Four control cards, 160 × 100 mm, stand upright in a driverless tractor and have to be kept from its jolts. They slide into two slotted plastic guides, and your part joins those guides to the rubber mounts.

Datum: the middle of the tray's floor, x across the cards, y along them. The guides are 190 mm long in x and 10 mm thick. Their outer faces stand 174.5 mm apart, and their feet are 4 mm above the floor. Each has two M4 threads at x ±85, 45 mm up. The four mounts have M6 threads at x ±92, y ±55. The cards' lower edges stand on the tray's floor, the outermost at x ±60.

A frame plate is 97 mm from the middle in y. Cards and guides weigh under 2 kg. A screwdriver comes from above only. 20 trays a year, in dry air under a hood.

The load is small, so the tray is a plain channel of 2 mm 5052 aluminium, laser cut and folded twice. This alloy takes the 3 mm inside radius without cracking and needs no paint under the hood. Two bends and no welds suit 20 a year.

The sides stand 174.5 mm apart inside and hold the guides directly. At 178.5 mm outside, the tray clears the frame plate by nearly 8 mm. The heads of the guides' M4 cap screws take 4 mm of that and leave 3.75 mm. No key reaches them there, so the guides are screwed on before the tray goes into the tractor. The sides are 70 mm high, enough to back the guides well above their screws at 45 mm. The bend's radius ends below the guides' feet at 4 mm, so they lie flat against the sides.

The floor is 210 mm long. That puts the 6.6 mm mount holes at x ±92 inside its edge and outside the outermost cards, where a key reaches them from above. The ends stay open. The floor is closed under the cards and carries them. It is bare metal, so no copper or solder may reach their lower edges.

The model, in FreeCAD:

```python
"""Rack tray. Its floor's top is z = 0."""

import FreeCAD as App
import Part
from FreeCAD import Vector


def corners(x, y):
    return [(-x, -y), (x, -y), (x, y), (-x, y)]


SIDES = (-1, 1)
CLEAR = {3: 3.4, 4: 4.5, 5: 5.5, 6: 6.6, 8: 9, 10: 11, 12: 13.5}  # ISO 273 medium
RACK_W = 210
RACK_T = 2
RACK_MOUNTS = corners(92, 55)
CARD_L = 160
GUIDE_T = 10
GUIDE_DEPTH = 3
GUIDE_SCREW_X = 85
RACK_IN = CARD_L + 0.5 + 2 * (GUIDE_T - GUIDE_DEPTH)


def block(length, width, bottom, top, radius):
    """A block centred on the z axis, its two bottom edges along x rounded."""
    box = Part.makeBox(length, width, top - bottom, Vector(-length / 2, -width / 2, bottom))
    edges = [e for e in box.Edges
             if abs(e.CenterOfMass.x) < 1e-6 and abs(e.CenterOfMass.z - bottom) < 1e-6]
    return box.makeFillet(radius, edges)


PY = Vector(0, 1, 0)
GUIDE_SCREWS = [(s * GUIDE_SCREW_X, 45) for s in SIDES]

out = RACK_IN / 2 + RACK_T
tray = block(RACK_W, 2 * out, -RACK_T, 70, 3 + RACK_T)
tray = tray.cut(block(RACK_W + 2, RACK_IN, 0, 71, 3))

holes = [Part.makeCylinder(CLEAR[6] / 2, RACK_T + 2, Vector(x, y, -RACK_T - 1))
         for x, y in RACK_MOUNTS]
holes += [Part.makeCylinder(CLEAR[4] / 2, 2 * out + 2, Vector(x, -out - 1, z), PY)
          for x, z in GUIDE_SCREWS]
tray = tray.cut(holes)

result = tray.removeSplitter()
Part.show(result)
```
